- Datum: the outer face of a hull's 10 mm steel front wall, on the axis of the arm's roll.
- Purpose: to seat the rotary actuator that carries and rolls a dredging arm.
- Actuator: its flat face stands 27 mm ahead of the datum. Its case is 219.9 across, with eight M12 threads, 22 deep, on a 192 circle, the first at 22.5°.
- M12 x 55 screws come from inside the hull, each over a 1.5 mm sealing washer that needs a close hole.
- Loads: 1,300 N m of torque about the axis, and 2,000 N m of bending from the stretched arm.
- Outside under water; the hull behind the wall must stay dry.
- Quantity: 30 a year.

A 10 mm wall alone is a poor seat for 2,000 N m, so a thick ring of S355 is welded to it. Wall and ring together are 37 mm deep under the actuator's face.

The ring is 236 outside and 30 long. A recess 220 across and 3 deep centres the case and leaves an 8 mm rim. The bore is 160, which leaves a seat from 160 to 220 on both sides of the screw circle.

Bending loads the worst screw with 4 × 2,000 / (8 × 0.192) = 5.2 kN. At only 20 kN of preload each, friction holds 0.15 × 8 × 20,000 × 0.096 = 2,300 N m, more than the torque. The holes are 12.5, close enough for the sealing washers, and are drilled together with the wall after welding. The screws keep 16.5 mm of thread. A slice of hollow bar wastes little in turning.

The model, in CadQuery:

```python
"""Roll ring."""

import cadquery as cq

HULL_L = 1200
FRONT_X = HULL_L / 2
SEALED_HOLE = 12.5  # under a bonded seal M12
ROLL_D = 220
ROLL_X0 = 627
RING_D = 236
RING_BORE = 160
RING_L = 30
RING_PCD = 192

r, R, pilot, seat = RING_BORE / 2, RING_D / 2, ROLL_D / 2, ROLL_X0 - FRONT_X
ring = (
    cq.Workplane("XZ")
    .polyline([(r, 0), (R, 0), (R, RING_L - 1), (R - 1, RING_L), (pilot + 0.5, RING_L), (pilot, RING_L - 0.5), (pilot, seat), (r, seat)])
    .close()
    .revolve(360, (0, 0), (0, 1))
    .copyWorkplane(cq.Workplane("XY", origin=(0, 0, RING_L)))
    .polarArray(RING_PCD / 2, 22.5, 360, 8)
    .hole(SEALED_HOLE)
)

result = ring
```
